A mining rover's lifting arm has a leg on each side of the body, and one shaft through the body must join the two and turn with them. From the middle plane, two bearings of 25 mm bore and 7 mm width start at 193 mm, the arm's legs are bolted across the shaft with M8 at 265 mm and need it out to 298 mm, and two stop levers of 28.3 mm bore are bolted across it with M8 at 159 mm, turned 20° clockwise from the leg bolts as seen from the right. On the left, an encoder ring of 28.08 mm bore is held on it by a set screw, from 169 to 187 mm. If the winch runs on against the stops, each end carries 222 N m between lever and leg, and each lever loads the shaft with 2.4 kN across; each leg loads it with up to 0.7 kN across, and low mass matters.

Torque between lever and leg sizes this shaft. I start from drawn 7075-T6 tube, 28 by 18 mm, pass it through the lathe's spindle and turn only the ends. At 28 mm, the bore removes 41% of the mass and 17% of the torsional stiffness.

- Each end is turned to 25 mm from 193 mm out. The step locates the bearing's inner ring. The seat is 25.01 mm for a light press; beyond it the shaft drops to 24.96 mm, so bearing and arm slide on freely.
- The levers pass over the tube as drawn. The encoder ring leaves only 0.08 mm, and drawn tube can be 0.1 mm over size, so I polish the last 25 mm before the left step until the ring slides on.
- At the leg's 8.1 mm cross hole the remaining section sees about 130 MPa in shear. 7075 yields near 290 MPa in shear.
- The M8 bolt presses on 3.5 mm of wall with 222 / 0.0215 = 10.3 kN, or 370 MPa. That pressure is the reason for 7075 over a softer alloy.
- The cross holes are drilled 20° apart, which sets the levers to the arm. The shaft also fits end for end, which puts the levers 40° out and stops the arm 40° too low. So its right end face, the one away from the polish, gets a 1.5 mm punch mark before the holes are drilled. Seen from the mark, the levers' holes are turned clockwise from the legs'. The mark stays in sight when the shaft goes in.

The model, in CadQuery:

```python
"""Shoulder shaft. z runs along it from the middle plane to the right, against the sign of RIGHT."""

import cadquery as cq

RIGHT = -1
LEFT = 1
SIDES = (RIGHT, LEFT)

BEARING = {6000: (10, 15.1, 26, 8), 6004: (20, 27, 42, 12), 6805: (25, 28.8, 37, 7)}  # bore, inner ring, outside, wide
LEAD_IN, SLIP = 0.5, 0.04  # chamfer of turned edges; play of a shaft in its bore
PRESS_SHAFT = 0.01
BODY_Y = 190
SIDE_T = 2
INSIDE_Y = BODY_Y - SIDE_T
ARM_RANGE = (-35, 44)
SHAFT_D = 28
SHAFT_BORE = 18
SHAFT_SEAT = BEARING[6805][0]
SHAFT_Y = 298
CHEEK_T = 10
CHEEK_SEAT_Y = BODY_Y + CHEEK_T - BEARING[6805][3]
RING_L = 18
RING_AT = 1
LEVER_T = 20
LEVER_Y, LEVER_AT = INSIDE_Y - RING_AT - RING_L - LEVER_T / 2, -90 - ARM_RANGE[1]
LINK_Y = 265
LOWER_SLOPE = 66
HOLE_D = 8.1
PUNCH_D, PUNCH_DEPTH = 1.5, 0.2


def cross_holes(plane, z):
    """Drills right through the shaft, one on each side at z."""
    return (
        cq.Workplane(plane)
        .pushPoints([(0, s * z) for s in SIDES])
        .circle(HOLE_D / 2)
        .extrude(SHAFT_D, both=True)
    )


seats = cq.Workplane("XY").cylinder(2 * (BODY_Y + CHEEK_T + 1), (SHAFT_SEAT + PRESS_SHAFT) / 2)
middle = cq.Workplane("XY").cylinder(2 * CHEEK_SEAT_Y, SHAFT_D / 2).edges("%CIRCLE").chamfer(LEAD_IN)

shaft = (
    cq.Workplane("XY")
    .cylinder(2 * SHAFT_Y, (SHAFT_SEAT - SLIP) / 2)
    .union(seats)
    .union(middle)
    .faces(">Z")
    .workplane(origin=(0, 0, SHAFT_Y))
    .hole(SHAFT_BORE)
    .faces("<Z or >Z")
    .edges()
    .chamfer(LEAD_IN)
)

link_holes = cross_holes("XZ", LINK_Y)
lever_holes = cross_holes("YZ", LEVER_Y).rotate((0, 0, 0), (0, 0, 1), LEVER_AT - LOWER_SLOPE + 90)

# punch mark: this end goes to the right
punch = (
    cq.Workplane("XZ", origin=((SHAFT_BORE + SHAFT_SEAT) / 4, 0, SHAFT_Y))
    .polyline([(0, 1), (PUNCH_D / 2, 1), (PUNCH_D / 2, -PUNCH_DEPTH), (0, -PUNCH_DEPTH - 0.3 * PUNCH_D)])
    .close()
    .revolve(360, (0, 0, 0), (0, 1, 0))
)

result = shaft.cut(link_holes).cut(lever_holes).cut(punch)
```
